Beside the boom of a model excavator, a stepped housing covers the sound unit and continues the outline of the body's side panel.

- Datum: slew axis and deck top; x forward, y to the right, z up.
- The panel's inner face is at y = 101 mm and closes that side. A fixed boom support ends at y = 45.2 mm.
- Front outline to match (x, z, corner radius): (86, 0), (85.5, 19, R40), (79, 42.5, R9), (22, 49, R12), (14, 91, R8).
- Sound unit: 40 x 40 x 18 mm on the deck, centred at x = 42, y = 78. Its leads come from behind.
- Two M3 screws rise through the deck at x = 20 and 70, y = 50, entering 5 mm.
- A 49 x 22 mm dummy door, 1 mm thick, is glued on the slope between the second and third points. It should stand less than its thickness proud.
- A front lamp at y = 82, z = 6 needs a way for two thin wires.
- 120 a year, painted; light handling loads.

The outline's large and small radii must run on smoothly from the panel. Folded sheet would need welded and dressed corners, so at this number I mill the box from one aluminium block.

It fills y = 46 to 101 mm. The hollow is cut from the panel's side and is open below and behind, so the box drops over the sound unit and the leads need no holes. The unit has 4 mm on one side and 3 mm on the other.

The wall beside the boom is 8 mm thick. The deck screws enter its lower edge, with about 2.5 mm of metal on each side of an M3 thread. The front wall is about 5 mm.

The door lies in a pocket milled 0.6 mm deep in the slope, which leaves it 0.4 mm proud, and 0.8 mm at its upper and lower edges, where the slope rounds off. A seat across the full width would cut into the R40 and R9 corners, and beside the door the slope would lie 0.6 mm below the panel and miss its outline. So the pocket is only 49.4 x 22.4 mm, 0.2 mm larger than the door all round, with R2 corners; toward the panel it leaves a rim 0.8 mm wide. The block is tilted by 15.5 degrees to mill it. A 3 mm hole through the front takes the lamp's wires.

CAD program (CadQuery, mm):

```python
"""Front box. The step beside the boom and the wall behind it; it houses the speaker.

The solid has x forward from the slew axis, y up with the deck top at y = 117, and z to the right.
BOX_SCREWS, BOX_DOOR_POCKET and DECK_LAMP count places across the machine as positive to the left.
"""

import cadquery as cq

PITCH = 0.5  # M3
DECK_Z = 112
DECK_T = 5
BODY_HALF = 115
BODY_TOP = 208
BODY_FRONT = 86
BAY_HALF = 46
DECK_TOP = DECK_Z + DECK_T
PANEL_T = 14
PANEL_IN = BODY_HALF - PANEL_T
STEP_PROFILE = [(BODY_FRONT, DECK_Z), (BODY_FRONT - 0.5, 136, 40), (79, 159.5, 9), (22, 166, 12), (14, BODY_TOP, 8)]
BOX_SCREWS = [(20, -50), (70, -50)]
BOX_DOOR_SUNK = 0.6
BOX_DOOR_POCKET = (-100.2, -1.2, -50.8, 21.2)  # the door with 0.2 mm of play all round
DECK_LAMP = (-82, 119)


def layer(corners, z0, z1):
    """A prism from z0 to z1 through corners (x, y) or (x, y, radius)."""
    body = cq.Workplane("XY", origin=(0, 0, z0)).polyline([c[:2] for c in corners]).close().extrude(z1 - z0)
    for x, y, r in [c for c in corners if len(c) > 2]:
        body = body.edges(cq.selectors.NearestToPointSelector((x, y, (z0 + z1) / 2))).fillet(r)
    return body


def tapped(m, depth):
    """A blind tapped hole along +y from the origin, ending in its pilot drill's point."""
    r, pilot, end = m / 2, (m - PITCH) / 2, depth + 2 * PITCH
    return (
        cq.Workplane("XY")
        .polyline([(0, 0), (r, 0), (r, depth), (pilot, depth), (pilot, end), (0, end + 0.6 * pilot)])
        .close()
        .revolve(360, (0, 0, 0), (0, 1, 0))
    )


def box_door_seat():
    """On the step's slanted front: x across the machine, y up the slope."""
    (x0, y0, _), (x1, y1, _) = STEP_PROFILE[1:3]
    return cq.Plane(origin=(x0, y0, 0), xDir=(0, 0, -1), normal=(y1 - y0, x0 - x1, 0))


box = layer([(BODY_FRONT, DECK_TOP), *STEP_PROFILE[1:], (4, BODY_TOP), (4, DECK_TOP)], BAY_HALF, PANEL_IN)
box = box.cut(
    layer(
        [(-10, 100), (81, 100), (81, 135, 30), (75, 156, 8.5), (19, 162, 15), (11, 204.5, 8.5), (-10, 204.5)],
        BAY_HALF + 8,
        PANEL_IN,
    )
)

seat = box_door_seat()
left, bottom, right, top = BOX_DOOR_POCKET
pocket = (
    cq.Workplane(seat)
    .workplane(offset=-BOX_DOOR_SUNK)
    .center((left + right) / 2, (bottom + top) / 2)
    .rect(right - left, top - bottom)
    .extrude(1)
    .edges(cq.selectors.ParallelDirSelector(seat.zDir))
    .fillet(2)
)
box = box.cut(pocket)

for x, y in BOX_SCREWS:
    box = box.cut(tapped(3, 6).translate((x, DECK_TOP, -y)))

lamp_hole = cq.Workplane("YZ", origin=(BODY_FRONT, DECK_LAMP[1] + 4, -DECK_LAMP[0])).circle(3 / 2).extrude(-5.5)
box = box.cut(lamp_hole)

result = box
```
